In seawater, a short shaft joins the outer rotor of a magnetic coupling to the propeller, at up to 4,100 rpm, 102 N of thrust and 2 N m, where the coupling slips. Relative to the aft face of the rear bearing, two 8 mm bearings lie at -32 to -26 and -6 to 0 with a spacer between their inner rings; the rotor's hub, 8 mm in bore with flats 7 mm apart from -46.5 to -40, reaches back to -32 and is held by an M3 screw. The propeller's 8 mm bore runs from 6 to 19, with a slot for a 3 mm cross pin at 8.3; behind it come a 7 mm high M6 nut and a cap that is also threaded M6 and has a radial set screw at 36. One serves each of 100 vehicles a year.

Everything on this shaft is clamped against one collar, 11 mm across and 6 mm long. From ahead, the M3 screw pulls hub, inner rings and spacer against it; the shaft's nose stops 0.5 mm short of the hub's seat, so the screw can do so. From behind, the nut presses the propeller on.

I turn it from 316 bar and grind the bearing journal. Two flats take the rotor's torque: treated as a 7 mm round with an M3 hole, that section sees 31 MPa at 2 N m. The 3 mm pin drives the propeller and bears 250 N in each shear plane, or 35 MPa, so the nut's friction isn't needed for torque.

The M6 thread serves both nut and cap, with a 4.6 mm relief at its root so that the nut runs home. The last 7 mm are plain and 4.5 mm thick, so the cap's set screw can't damage the thread.

The part in build123d (millimetres):

```python
"""Propeller shaft."""

import collections
import math
from build123d import *

Bow = collections.namedtuple("Bow", "d z radius")
CLOSE = 0.03
EDGE, LEAD_IN = 0.3, 0.5
PITCH = {2.5: 0.45, 3: 0.5, 6: 1}
CLAMP_TAP = 8
BEARING_BORE = 8
SHOULDER_D = 11
SHAFT_AHEAD, SHAFT_FLATS, SHAFT_FLATS_L = 46, 7, 6.5
SHAFT_COLLAR_L = 6
SHAFT_SEAT_L = 12.5
SHAFT_L = 40
SHAFT_THREAD = 6
DRIVE_PIN_D = 3
DRIVE_PIN_Z = 2.3
SHAFT_TAIL_D, SHAFT_TAIL_L = 4.5, 7  # plain, for the hub cap's set screw
BASE = (Align.CENTER, Align.CENTER, Align.MIN)


def broken(points):
    """A turned outline with its chamfers drawn."""
    out = []
    for k, (d, z, *size) in enumerate(points):
        if not size or isinstance(points[k], Bow):
            out.append(points[k])
            continue
        for other in (points[k - 1], points[(k + 1) % len(points)]):
            share = size[0] / math.hypot((other[0] - d) / 2, other[1] - z)
            out.append((d + (other[0] - d) * share, z + (other[1] - z) * share))
    return out


def section(points):
    """The half section of a turned piece."""
    corners, edges = broken(points), []
    for last, end in zip(corners, corners[1:] + corners[:1]):
        a, b = (Vector(d / 2, 0, z) for d, z, *_ in (last, end))
        if isinstance(end, Bow):
            rise = end.radius - math.sqrt(end.radius**2 - (b - a).length**2 / 4)
            edges.append(Edge.make_three_point_arc(a, (a + b) / 2 + Vector(0, 1, 0).cross(b - a).normalized() * rise, b))
        else:
            edges.append(Edge.make_line(a, b))
    return Face(Wire(edges))


def band(inner, outer, z, length):
    """The half section of a groove or a sleeve."""
    return section([(inner, z), (outer, z), (outer, z + length), (inner, z + length)])


def around(count, r, z=0, clock=0, facing=1):
    """Places on a bolt circle; each has its z out of the metal: aft if facing is 1, ahead if -1."""
    return [Rot(0, 0, clock + k * 360 / count) * Pos(r, 0, z) * Rot(0 if facing > 0 else 180, 0, 0) for k in range(count)]


def radial(count, r, z, clock=0):
    """Places round the axis; each has its z outward and its x aft."""
    return [Rot(0, 0, clock + k * 360 / count) * Location(Plane((r, 0, z), x_dir=(0, 0, 1), z_dir=(1, 0, 0))) for k in range(count)]


def core_depth(d, depth):
    """How deep the tap drill goes for a blind thread."""
    return depth + 2 * PITCH[d]


def tapped(d, depth, point=0.3):
    """A blind thread, with its tap drill below it."""
    core, floor = d - PITCH[d], -core_depth(d, depth)
    return Solid.revolve(section([(0, 0.5), (d, 0.5), (d, -depth), (core, -depth), (core, floor), (0, floor - point * core)]), 360, Axis.Z)


def through(d, depth):
    return Solid.make_cylinder(d / 2, depth + 1, Plane.XY.offset(-depth - 0.5))


def cut(tool, places):
    """Takes a hole out of the piece in hand, at each place."""
    add([place * tool for place in places], mode=Mode.SUBTRACT)


SHAFT_JOURNAL = BEARING_BORE - 0.01
SHAFT_OUT = [(0, -SHAFT_AHEAD), (SHAFT_JOURNAL, -SHAFT_AHEAD, LEAD_IN), (SHAFT_JOURNAL, 0), (SHOULDER_D, 0), (SHOULDER_D, SHAFT_COLLAR_L), (BEARING_BORE - CLOSE, SHAFT_COLLAR_L),
             (BEARING_BORE - CLOSE, SHAFT_COLLAR_L + SHAFT_SEAT_L, EDGE), (SHAFT_THREAD, SHAFT_COLLAR_L + SHAFT_SEAT_L), (SHAFT_THREAD, SHAFT_L - SHAFT_TAIL_L - 0.75),
             (SHAFT_TAIL_D, SHAFT_L - SHAFT_TAIL_L), (SHAFT_TAIL_D, SHAFT_L, EDGE), (0, SHAFT_L)]
SHAFT_RELIEF = (4.6, SHAFT_COLLAR_L + SHAFT_SEAT_L, 1.6)  # diameter, z, width
DRIVE_PIN_HOLE, SHAFT_NOSE = radial(1, BEARING_BORE / 2, SHAFT_COLLAR_L + DRIVE_PIN_Z), around(1, 0, -SHAFT_AHEAD, 0, -1)

with BuildPart() as shaft:
    revolve(section(SHAFT_OUT), Axis.Z)
    revolve(band(SHAFT_RELIEF[0], SHAFT_THREAD + 1, *SHAFT_RELIEF[1:]), Axis.Z, mode=Mode.SUBTRACT)
    with Locations(*around(2, (SHAFT_FLATS - CLOSE) / 2 + 1, -SHAFT_AHEAD)):
        Box(2, BEARING_BORE, SHAFT_FLATS_L, align=BASE, mode=Mode.SUBTRACT)
    cut(tapped(3, CLAMP_TAP), SHAFT_NOSE)
    cut(through(DRIVE_PIN_D, BEARING_BORE), DRIVE_PIN_HOLE)

result = shaft.part
```
